The disc feeder of a toy robot needs a part that turns a gearbox's rotation into a 19 mm stroke and also works its home switch. Along the shaft, from the gearbox's middle: the case ends at 8.1 mm and the knurled 3 mm shaft at 13.4 mm. An acetal pusher lies from 15.0 to 17.4 mm, with a cross slot 4.2 mm wide, just above a floor at 17.5 mm. A cover with a 27 mm hole round the shaft lies from 11.7 to 13.3 mm. The switch's 2.5 mm plunger points at the shaft at 9.95 mm, a quarter turn clockwise from the drive point's home position, seen from the gearbox. Its free tip is 8.5 mm from the axis; it closes after 1 mm and bottoms at 2.8 mm. Stall torque is 0.17 N m. Build 60,000 a year.

One moulding does both jobs, so switch and stroke can't get out of step. A 4 mm pin stands 9.5 mm off the axis and gives the 19 mm stroke. At stall in mid-stroke it carries 170 / 9.5 = 18 N about 1.5 mm from its root: 18 × 1.5 / 6.3 = 4 MPa, which leaves room for the higher force near the stroke's ends.

On the gearbox side stands a rim that serves as the cam. It is 8 mm in radius, so it clears the free plunger by 0.5 mm. Its nose reaches 10.5 mm and presses the plunger by 2 mm, past the closing point and short of the end. The nose lies a quarter turn from the pin.

The arm reaches 12.9 mm from the axis and turns inside the cover's 13.5 mm radius. A blind 2.94 mm bore stops on the shaft's end, which sets the height. The rim is 1.5 mm thick and the web 2 mm, so that they cool evenly; only the pin is thicker. I choose PA6 because it wears well against the acetal pusher. The mould is two plates, parted at the web.

CAD program (FreeCAD, mm):

```python
"""Crank. In the gearbox's frame, whose z points down at the pusher; the rim on its back is the cam of the home switch."""

import math
import FreeCAD as App
import Part
from FreeCAD import Vector

FINE_DRAFT = 0.6  # degrees, on rim and hub; pin and bore are straight
SHAFT_D = 3
GRIP = 0.06
CASE_OUT = 8.1
PIN_D = 4
FEED_SHAFT = (-8.5, 13.4)
DECK_Z = 312
FEED_Z = 329.5
CRANK = 9.5
PUSHER_T = 2.4
CAM_R = 8
CAM_NOSE = 5
CAM_PEAK = 10.5
Z = Vector(0, 0, 1)


def tan(degrees):
    return math.tan(math.radians(degrees))


def polar(radius, degrees):
    return radius * math.cos(math.radians(degrees)), radius * math.sin(math.radians(degrees))


def post(at, way, length, d, draft=FINE_DRAFT):
    """A round post or hole from a point along a way; it widens by its draft."""
    if draft:
        return Part.makeCone(d / 2, d / 2 + length * tan(draft), length, Vector(*at), way)
    return Part.makeCylinder(d / 2, length, Vector(*at), way)


def bored(part, d, lead_in, low, stop):
    """The part with a bore along z and a lead-in at its lower end; a blind bore's floor, at stop, sets how far it is pressed on."""
    bore = Part.makeCylinder(d / 2, stop - low, Vector(0, 0, low))
    mouth = Part.makeCone(d / 2 + lead_in, d / 2, lead_in, Vector(0, 0, low))
    return part.cut(bore).cut(mouth)


def cam_outline(z, less=0.0):
    """A round cam with its nose toward -x."""
    r, nose, reach = CAM_R - less, CAM_NOSE - less, CAM_PEAK - CAM_NOSE
    a = math.degrees(math.acos((r - nose) / reach))
    p, q = ([Vector(x, 0, z) + Vector(*polar(radius, 180 + s * a), 0) for s in (1, -1)] for x, radius in ((0, r), (-reach, nose)))
    return Part.Wire([
        Part.Arc(p[0], Vector(r, 0, z), p[1]).toShape(),
        Part.LineSegment(p[1], q[1]).toShape(),
        Part.Arc(q[1], Vector(-reach - nose, 0, z), q[0]).toShape(),
        Part.LineSegment(q[0], p[0]).toShape(),
    ])


def drafted_cam(z, end, less=0.0):
    """A solid cam from z to end, narrowing by the draft."""
    narrowed = less + abs(end - z) * tan(FINE_DRAFT)
    return Part.makeLoft([cam_outline(z, less), cam_outline(end, narrowed)], True, True)


start, face = CASE_OUT + 0.3, FEED_Z - DECK_Z - PUSHER_T - 0.5
back = face - 2
rim = drafted_cam(back, start + 0.2).cut(drafted_cam(start, back, 1.5))

plate = Part.Face(cam_outline(back)).extrude(Z * 2)
r = 6.8 / 2
arm_outline = Part.Wire([
    Part.LineSegment(Vector(-r, 0, back), Vector(r, 0, back)).toShape(),
    Part.LineSegment(Vector(r, 0, back), Vector(r, CRANK, back)).toShape(),
    Part.Arc(Vector(r, CRANK, back), Vector(0, CRANK + r, back), Vector(-r, CRANK, back)).toShape(),
    Part.LineSegment(Vector(-r, CRANK, back), Vector(-r, 0, back)).toShape(),
])
arm = Part.Face(arm_outline).extrude(Z * 2)
plate = plate.fuse(arm).removeSplitter()

hub = post((0, 0, start), Z, face - start - 1, 6.5)
pin = post((0, CRANK, face), Z, PUSHER_T + 0.1, PIN_D, 0)
crank = plate.fuse(rim).fuse(hub).fuse(pin).removeSplitter()

result = bored(crank, SHAFT_D - GRIP, 0.3, start, FEED_SHAFT[1])
Part.show(result)
```
